Two joints of a robot arm each need a wheel that a self-locking worm turns, and that slips on its shaft before anything breaks. The worm is hardened and polished, single-start, right-hand, module 1.5, with a 20 degree pressure angle and 18 mm pitch diameter, and its axis lies 31.5 mm from the wheel's. The ratio is 30:1. Two hardened steel cones on the shaft grip the wheel from both sides. Their half angle is 25 degrees and their mean radius, 3.1 mm from the worm's plane, is 15 mm; their tapers run from 0.7 to 6 mm either side of that plane, where a 40 mm flange begins on each, and springs press them in with 3.06 kN. Everything runs in grease with friction near 0.1. The joint turns at 24 degrees a second, carries up to 16 Nm, and slips at 21 Nm. A year's build takes 300.

Thirty teeth of module 1.5 give a 45 mm pitch circle, so at slip each mesh carries 21 / 0.0225 = 930 N. I hob the teeth into a throated rim. They wrap the worm and touch it along lines, where a plain spur wheel would touch at points and wear. Phosphor bronze runs well against a hard, polished worm and against the steel cones.

The wheel is 11 mm wide, which leaves 0.5 mm between each face and the cone's flange. Its bore is two 25 degree tapers that open from a 27.4 mm waist to 32.2 mm at the faces. The cones start 0.7 mm from the middle, so they can follow wear without meeting: their flanges would touch the wheel first, after 0.5 mm. Pressure on each seat is 7.2 kN over about 500 mm², or 14 MPa. About 6 mm of bronze remains between tapers and tooth roots. Throat and tapers are turned before hobbing.

The model, in CadQuery:

```python
"""Small worm wheel."""

import math
import cadquery as cq


def polar(radius, degrees):
    return radius * math.cos(math.radians(degrees)), radius * math.sin(math.radians(degrees))


MODULE, WORM_D, WHEEL_FACE, BACKLASH = 1.5, 18, 11, 0.15
SMALL_WHEEL = 30
CONE_R, CONE_ANGLE, CONE_Z = {SMALL_WHEEL: 15}, 25, (0.7, WHEEL_FACE / 2)  # two hard, keyed cones grip each wheel: mean radius, half angle, from and to


def half_tooth(module, teeth, backlash, r, shift=0):
    """Half the angle that an involute tooth of 20 degrees takes at radius r; shift: how far the hob stands off."""
    pitch, pressure = module * teeth / 2, math.radians(20)
    angle = math.acos(min(pitch * math.cos(pressure) / r, 1))
    thick = math.pi * module / 2 + 2 * shift * math.tan(pressure) - backlash
    return math.degrees(thick / (2 * pitch) + math.tan(pressure) - pressure - math.tan(angle) + angle)


def centres(teeth):
    return (MODULE * teeth + WORM_D) / 2


def wheel_rim(teeth):
    return MODULE * (teeth + 2) + 2


def throat(z):
    """How far the worm's tip stands back from the wheel, z off the wheel's middle plane."""
    tip = WORM_D / 2 + MODULE
    return tip - math.sqrt(tip ** 2 - z ** 2)


def wheel_twist(teeth, z):
    return math.degrees(2 * z / (WORM_D * teeth))


def tooth_gap(teeth, z):
    pitch, shift = MODULE * teeth / 2, throat(z)
    root, top = pitch - 1.25 * MODULE + shift, pitch + MODULE + 0.5 + 0.85 * shift
    flank = [polar(r, 180 / teeth - half_tooth(MODULE, teeth, BACKLASH, r, shift)) for r in [root + (top - root) * k / 4 for k in range(5)]]
    other = [(x, -y) for x, y in flank]
    x_dir = (*polar(1, 180 / teeth + wheel_twist(teeth, z)), 0)
    return (
        cq.Workplane(cq.Plane((0, 0, z), x_dir, (0, 0, 1)))
        .moveTo(*other[0])
        .spline(other[1:], includeCurrent=True)
        .threePointArc((top + 0.3, 0), flank[-1])
        .spline(flank[-2::-1], includeCurrent=True)
        .close()
        .val()
    )


def worm_wheel(teeth, width):
    """A throated wheel: its teeth wrap the worm, and touch it along lines."""
    sections = [tooth_gap(teeth, k * (width + 0.4) / 4) for k in range(-2, 3)]
    gap = cq.Solid.makeLoft(sections)
    gaps = cq.Workplane("XY").polarArray(0, 0, 360, teeth).eachpoint(lambda loc: gap.moved(loc))
    return (
        cq.Workplane("XY")
        .cylinder(width, wheel_rim(teeth) / 2)
        .cut(cq.Workplane(obj=cq.Solid.makeTorus(centres(teeth), WORM_D / 2 - MODULE)))
        .cut(gaps)
    )


def taper(teeth, *heights):
    return [(round(2 * (CONE_R[teeth] + (abs(z) - sum(CONE_Z) / 2) * math.tan(math.radians(CONE_ANGLE))), 3), z) for z in heights]


teeth = SMALL_WHEEL
WHEEL_BORE = taper(teeth, -CONE_Z[1], -0.3, 0.3, CONE_Z[1])

toothed = worm_wheel(teeth, WHEEL_FACE)
bore = (
    cq.Workplane("XZ")
    .polyline([(0, -CONE_Z[1]), *[(d / 2, z) for d, z in WHEEL_BORE], (0, CONE_Z[1])])
    .close()
    .revolve(360, (0, 0, 0), (0, 1, 0))
)

result = toothed.cut(bore)
```
